- Keeps dust and splashes out (IP54) under the flat end cover of a motor housing.
- It lies in a rebate 3.175 mm wide and 1 mm deep; along the 4 mm walls the rebate's floor is 2.8 mm wide and open to the inside. The rebate's outer edge follows the housing's outline, 1.2 mm inside it.
- That outline is 85.85 mm square, with corners relieved to 28.6 mm from the centre planes.
- The cover is 1.9 mm aluminium and seats on metal level with the rebate's top. Only four M4 screws hold it, inside the ring, on an 81 mm circle.
- The cover comes off for service and goes back on the same gasket.
- Case near 80 °C; 5,000 a year.

The cover is thin and has only four screws, so between them it would bow over solid rubber. Closed-cell EPDM foam needs far less force, keeps water out of its cells and stands the heat.

The ring is 1.5 mm thick when free. The cover's metal seat presses it to the rebate's 1 mm, a squeeze of one third, which takes up small waves in cover and housing.

It is 3 mm wide and starts 0.1 mm inside the rim, so it drops into the rebate without stretching. The ring is unbroken and has no screw holes, because the screws lie inside it. A steel-rule die cuts it from sheet in one stroke.

CAD program (OpenSCAD, mm):

```openscad
// Cover gasket.

$fn = 96;

SIDE = 85.85;
// the corners are relieved for the mounting bolts
RELIEF = 28.6;
RELIEF_R = 6.5;
EDGE_R = 4;
COVER_RIM = 1.2;
FOAM_W = 3;
FOAM_T = 1.5;
FOAM_PLAY = 0.1;
eps = 0.01;

// The body's section, a square with relieved corners, set in by inset.
module relieved(inset = 0, edge_r = undef) {
    inner_r = RELIEF_R + inset;
    outer_r = is_undef(edge_r) ? EDGE_R - inset : edge_r;

    offset(r = outer_r) offset(delta = -outer_r)
        offset(r = -inner_r) offset(delta = inner_r) {
            square([SIDE - 2 * inset, 2 * (RELIEF - inset)], center = true);
            square([2 * (RELIEF - inset), SIDE - 2 * inset], center = true);
        }
}

module cover_gasket_outline() {
    difference() {
        relieved(COVER_RIM + FOAM_PLAY);
        relieved(COVER_RIM + FOAM_PLAY + FOAM_W, 0.5);
    }
}

module gasket() {
    linear_extrude(height = FOAM_T)
        cover_gasket_outline();
}

gasket();
```
